Two axes of a welding robot have cables running through their hollow gears. A tube must keep cables and grease apart. One tube design should serve both places. Distances are from the face against which the tube is pressed home.

- Seat bore 55 H7: 16.5 mm long in place A, about 10.5 mm in place B.
- Fast gear parts surround the tube: bore 57 in A, and bore 56 in B from 16 mm on.
- A lip seal for a 55 mm shaft runs on it at 122 to 130 mm (A) or 112 to 120 mm (B), at up to 72 rpm.
- Inside: fifteen leads with 1,000 mm² of section (A), or a still guide 49 mm across (B).
- Its far end must stay within 134 mm. Screw heads leave 64 mm for anything at the near end.
- 1,600 a year.

One tube for two places means that the tighter place sets each size. The guide in B asks for a bore over 49 mm, and the seal for 55 mm outside. That gives a 50 mm bore and a wall of 2.5 mm. The leads in A fill half of the bore.

I turn it from C45 tube in one chucking and black it. The seal's speed is only 55 mm × π × 72 / 60 = 0.2 m/s, so the surface isn't hardened. But turning leaves a fine spiral that can pump grease under the lip. So before blacking, the tube is plunge-ground from 110 to 131 mm, to Ra 0.2 to 0.8 µm.

The first 16 mm are 55.08 mm in diameter and hold by the press fit. The rest is 54.94 mm, which leaves 0.5 mm to the fast bore in B and 1 mm in A. A 59 mm collar, 3 mm thick, stops the tube at its depth and clears the screw heads.

The tube ends at 133 mm. Its last 2 mm are tapered to lead the seal's lip on, so the full diameter ends at 131 mm, just past the seal in A. The taper only comes down to 53.4 mm, where a 55 mm seal asks for about 51 mm, and the wall has no room for more. Bare, that edge can cut the lip. So in both places I have the tube pushed through the seal with a greased plastic cone plugged into its end, which widens from 51 to 53.8 mm over 5 mm. The cone stands 0.2 mm proud of the tube's edge, so the lip steps down on to the taper. It is drawn out at the far end before the cables or the guide go in. Both ends of the bore are chamfered to spare the cables.

The part in OpenSCAD (millimetres):

```openscad
// Guard tube.

$fn = 192;

lead = 0.5;  // chamfer of the collar's outer edge
tube_d = 55;
tube_bore = 50;
tube_l = 133;
tube_collar = 59;
tube_collar_h = 3;

// The end's taper stops at 53.4 mm; a loose fitting cone, 51 to 53.8 mm, leads the seal's lip on to it
outside = [
    [tube_collar / 2 - lead, -tube_collar_h],
    [tube_collar / 2, lead - tube_collar_h],
    [tube_collar / 2, 0],
    [tube_d / 2 + 0.04, 0],
    [tube_d / 2 + 0.04, 16],
    [tube_d / 2 - 0.03, 17],
    [tube_d / 2 - 0.03, tube_l - 2],
    [tube_d / 2 - 0.8, tube_l]
];
inside = [
    [tube_bore / 2 + 1, tube_l],
    [tube_bore / 2, tube_l - 1],
    [tube_bore / 2, 1 - tube_collar_h],
    [tube_bore / 2 + 1, -tube_collar_h]
];

rotate_extrude()
    polygon(concat(outside, inside));
```
